At one station in a tapered outer wing the spar steps down: a 19.05 mm tube ends there, with a thinner tube continuing from inside it. A rib must hold the skins' shape at that step and tie them to the larger tube. Measured over its skins, which are 1.2 mm thick and taper towards the tip, the aerofoil is 191 mm long and 27.7 mm thick. From the leading edge and chord line, the tube's axis is 48 mm aft and 2.2 mm up, and a 2.2 mm cable, whose plug needs a 9 mm hole, passes 78 mm aft and 3 mm up. Foam blocks on both sides leave 6 mm of span. If the rib took all the lift from outboard, it would carry 125 N. Two go in each aircraft, 120 a year.

With foam on both sides, this rib carries little and only has to keep its outline. Plywood, 4 mm thick, is light, glues well to skins and tube, and is cut by laser in one pass. It leaves 2 mm of the gap for glue and tolerance.

The tube's hole is 19.25 mm, which leaves about 2.4 mm of wood above and below. Even with all 125 N on the hole, the bearing pressure is 125 / (19.25 × 4) = 1.6 MPa.

A square-cut edge can't match a tapered skin everywhere. So the rib is close to the skins just behind the nose, with 0.18 mm for glue, and has twice that gap further aft.

A 16 mm hole passes the cable and its plug. Behind it, a 32 × 12 mm window takes out weight.

CAD program (FreeCAD, mm):

```python
"""Wing rib C.

x runs forward from the leading edge at the wing's root, which lies 4.4 mm ahead of the leading edge at this rib;
y runs along the span from the rib's middle, and z up from the chord line.
"""

import math
import FreeCAD as App
import Part
from FreeCAD import Vector

BOND = 0.18  # bond line between a shell and what stands in it
SEAM = 0.08  # each shell stops this far short of a seam
JOINT_Y = 620
TIP_Y = 1860
SKIN = 1.2
CAMBER = 0.015
ROOT, TIP = (0, 222, 33), (-8, 166, 22)
SPAR_X = -52
SPAR_Z = 2.2
JOINER_D = 19.05
RIB_END_X = -190
DRAG_PIN_X = -140
DRAG_PIN_Z = 3
DRAG_PIN_D = 7.938
DUCT_X = -82
DUCT_D = 16
RIB_T = 4
RIB_NOSE_X = -30
PANEL_RIB_YS = (623, 720, 1298)


def curve(points):
    spline = Part.BSplineCurve()
    spline.interpolate(Points=points, Parameters=[float(i) for i in range(len(points))])
    return spline.toShape()


def foil(section, s, camber=CAMBER, edge=SKIN + SEAM):
    """A point of a four-digit aerofoil: s runs from -1 at the trailing edge below, round the nose, to 1 above."""
    nose, chord, thick = section
    u = s * s
    half = 5 * thick * (0.2969 * abs(s) - 0.126 * u - 0.3516 * u ** 2 + 0.2843 * u ** 3 - 0.1036 * u ** 4) + edge * u
    return Vector(nose - u * chord, 0, math.copysign(half, s) + 4 * camber * chord * u * (1 - u))


def foil_run(section, s0, s1, inset=0.0, count=24):
    points = []
    for k in range(count + 1):
        s = s0 + (s1 - s0) * k / count
        along = (foil(section, s + 1e-4) - foil(section, s - 1e-4)).normalize()
        points.append(foil(section, s) - Vector(along.z, 0, -along.x) * inset)
    return points


def wing_at(y):
    share = max(abs(y) - JOINT_Y, 0) / (TIP_Y - JOINT_Y)
    return tuple(a + (b - a) * share for a, b in zip(ROOT, TIP))


def prism(wire, y0, y1):
    face = Part.Face(wire.translated(Vector(0, y0, 0)))
    return face.extrude(Vector(0, y1 - y0, 0))


def slot(x, z, length, height):
    r = height / 2
    a = length / 2 - r
    return Part.Wire([
        Part.LineSegment(Vector(x - a, 0, z - r), Vector(x + a, 0, z - r)).toShape(),
        Part.Arc(Vector(x + a, 0, z - r), Vector(x + a + r, 0, z), Vector(x + a, 0, z + r)).toShape(),
        Part.LineSegment(Vector(x + a, 0, z + r), Vector(x - a, 0, z + r)).toShape(),
        Part.Arc(Vector(x - a, 0, z + r), Vector(x - a - r, 0, z), Vector(x - a, 0, z - r)).toShape(),
    ])


def rib(y, thick, holes, window):
    """A rib for station y, about y = 0: holes (x, z, d) and a window (x, length, height)"""
    section = wing_at(abs(y) + thick / 2)
    s = math.sqrt(-RIB_END_X / ROOT[1])
    snug, loose = (foil_run(section, -s, s, SKIN + gap) for gap in (BOND, 2 * BOND))
    edge = [a if RIB_NOSE_X < a.x < section[0] - 3 or y < JOINT_Y else b for a, b in zip(snug, loose)]  # a tapered skin rests just behind the nose
    outline = Part.Wire([curve(edge), Part.LineSegment(edge[-1], edge[0]).toShape()])
    part = prism(outline, -thick / 2, thick / 2)
    for x, z, d in holes:
        part = part.cut(Part.makeCylinder(d / 2, 2 * thick, Vector(x, -thick, z), Vector(0, 1, 0)))
    x, length, height = window
    return part.cut(prism(slot(x, DRAG_PIN_Z, length, height), -thick, thick))


k = 2

holes = [(SPAR_X, SPAR_Z, JOINER_D + 0.2), (DUCT_X, DRAG_PIN_Z, DUCT_D)] + [(DRAG_PIN_X, DRAG_PIN_Z, DRAG_PIN_D + 0.2)] * (k == 0)

result = rib(PANEL_RIB_YS[k], RIB_T, holes, (-113, 32, 16 - 2 * k))
Part.show(result)
```
